A microscope lens scanner, about 1 kg with its lens, hangs from the nosepiece by this bracket, in room air. Taking mm from the optical axis (x, y) and the scanner's underside (z), it seats a round adapter, Ø35.94 with a 45° cone above, at z = 29, clamps it at any heading at z = 30.5 and passes a 14 mm light beam; it also bolts to the actuator's end face y = 18 by six M3 screws at x = 26.05 and 42.05, z = 5.5, 17.5 and 28.5, beside an M9 × 0.75 locating plug at x = 34.05, z = 6.3 and a Ø4 cable passage at x = 34.05, z = 19.3. Directly below, a moving ring of R25 with its top at z = 24.8, a Ø35.5 boss up to 26.5 and a side flat at y = 20.8 travels ±0.3 and must never touch, nor may its leg, which ends at y = 10, or its flange, which rises past the bracket at y = -25.5. The bracket also takes a cable outlet, 8.6 × 14.6 and sunk 1 mm into the face y = 25 round the cable, with M1.6 screws at x = 31.85, z = 24.6 and x = 36.25, z = 14; a back cover on the face x = 46.2, with M2 screws at y = 21.5, z = 11.5 and 23; and the edge of the actuator's top cover, which starts at x = 22.3 with its underside at z = 32. Make 300 a year.

One block of 303 stainless, milled in five set-ups (top, underside, back and both ends), joins the ring to its leg without a joint that could slip.

The ring spans z = 25.3 to 32.5. That leaves 0.5 mm above the moving ring, and 0.2 mm when it is at the end of its play. A Ø37 recess up to z = 27.3 takes the moving boss and still leaves a 1.7 mm floor under the adapter's seat. The seat is Ø36 and the light opening Ø25.

Clamp holes on opposite sides let two screws press on the cone together and draw the adapter down.

The end plate is 7 mm thick. Its counterbores sink the M3 heads and leave 3.7 mm under them. A side wall starting at y = 21.3 ties ring to plate, 0.5 mm clear of the moving flat, and an R11 gusset blends it into the leg.

CAD program (build123d, mm):

```python
"""Bracket."""

from build123d import *

HEIGHT, RING_R = 32.5, 25
NEAR, FAR = -40, 25  # y of the moving end and of the cable end
LEG_X, FRONT, BACK = 18.5, 22, 46.2  # x of the legs' faces, and of the body's front and back
BODY_END, MID_X = 18, 34.05
GAP, RELIEF, GUSSET_R = 0.5, 0.3, 11
RING_LOW, CARRIER_TOP = 18.5, 24.8
FIXED_LOW = CARRIER_TOP + GAP
SEAT_D, SEAT_Z, LIGHT_D = 36, 29, 25
RECESS_D = 37
RECESS_Z = 27.3
LEG_END = 10
SKIRT_Y, SKIRT_X, SKIRT_R = 21.3, -12, 5.5  # the bracket's side, beside the moving ring
CLAMP_Z = 30.5
FIXED_WALL = 12.5
COVER_T = 0.5
BODY_TOP = HEIGHT - COVER_T
LEDGE_W, LEDGE_LOW, LEDGE_Y = 1.5, 30, (-RING_R, 0)  # the ledge under the top cover's edge
PLUG_Z = 6.3
PLUG_D = 9
BRACKET_SCREWS = [(MID_X + dx, z) for dx in (-8, 8) for z in (5.5, 17.5, 28.5)]  # x, z
SOCKET_SEAT, SOCKET_BORE = 21.7, 6
COVER_SCREWS = [(-8, 25.5), (21.5, 11.5), (21.5, 23)]  # y, z: one in the body, two in the bracket
M1_6_DEEP = 4
M2_DEEP = 5
CABLE_Z = HEIGHT - 13.2
CABLE_HOLE = 4
OUTLET_W = 8.6
OUTLET_H = 14.6
OUTLET_R = 2
OUTLET_SUNK = 1
OUTLET_PLAY = 0.2
OUTLET_SCREWS = [(-2.2, 5.3), (2.2, -5.3)]  # x, z from the cable
OUTLET_Y = FAR - OUTLET_SUNK
UP = (Align.CENTER, Align.CENTER, Align.MIN)
TO_FAR = (-90, 0, 0)
TO_BACK = (0, 90, 0)


def block(xs, ys, zs):
    """A box between two x, two y and two z."""
    size = [b - a for a, b in (xs, ys, zs)]
    return Solid.make_box(*size, Plane((xs[0], ys[0], zs[0])))


def under_rings():
    """The room under both rings, which blends into their legs."""
    with BuildPart() as part:
        add(block((-RING_R - 1, LEG_X), (NEAR - 1, FAR + 1), (-1, RING_LOW)))
        fillet(part.edges().filter_by(Axis.Y).group_by(Axis.X)[-1].sort_by(Axis.Z)[-1], GUSSET_R)
    return part.part


with BuildPart() as part:
    with BuildSketch():
        with BuildLine():
            Polyline((0, -RING_R), (FRONT - RELIEF, -RING_R), (FRONT - RELIEF, FIXED_WALL), (FRONT, FIXED_WALL),
                     (FRONT, BODY_END), (BACK, BODY_END), (BACK, FAR), (0, FAR))
            CenterArc((0, 0), RING_R, 90, 180)
        make_face()
    extrude(amount=HEIGHT)
    with BuildSketch() as room:  # for the carrier
        Polygon((-RING_R, -RING_R), (FRONT, -RING_R), (FRONT, LEG_END + GAP), (LEG_X, LEG_END + GAP),
                (LEG_X, SKIRT_Y), (SKIRT_X, SKIRT_Y), (SKIRT_X, FAR), (-RING_R, FAR), align=None)
        fillet(room.vertices().sort_by_distance((LEG_X, SKIRT_Y))[0], SKIRT_R)
    extrude(amount=FIXED_LOW, mode=Mode.SUBTRACT)
    add(under_rings(), mode=Mode.SUBTRACT)
    Cylinder(RECESS_D / 2, RECESS_Z, align=UP, mode=Mode.SUBTRACT)
    with Locations((0, 0, HEIGHT)):
        CounterBoreHole(LIGHT_D / 2, SEAT_D / 2, HEIGHT - SEAT_Z)
    with Locations(Location((0, 0, CLAMP_Z), TO_FAR)):
        Hole(2.5 / 2)
    with Locations(*[Location((x, FAR, z), TO_FAR) for x, z in BRACKET_SCREWS]):
        CounterBoreHole(3.4 / 2, SOCKET_BORE / 2, FAR - SOCKET_SEAT)
    for z, d in ((PLUG_Z, PLUG_D), (CABLE_Z, CABLE_HOLE)):
        with Locations(Location((MID_X, FAR, z), TO_FAR)):
            Hole(d / 2)
    with BuildSketch(Location((MID_X, OUTLET_Y, CABLE_Z), TO_FAR)):
        RectangleRounded(OUTLET_W + 2 * OUTLET_PLAY, OUTLET_H + 2 * OUTLET_PLAY, OUTLET_R + OUTLET_PLAY)
    extrude(amount=OUTLET_SUNK, mode=Mode.SUBTRACT)
    with Locations(*[Location((MID_X + x, OUTLET_Y, CABLE_Z + z), TO_FAR) for x, z in OUTLET_SCREWS]):
        Hole(1.6 / 2, M1_6_DEEP)
    add(block((FRONT - RELIEF, FRONT + LEDGE_W), LEDGE_Y, (LEDGE_LOW, BODY_TOP)))
    with Locations(*[Location((BACK, y, z), TO_BACK) for y, z in COVER_SCREWS[1:]]):
        Hole(2 / 2, M2_DEEP)

result = part.part
```
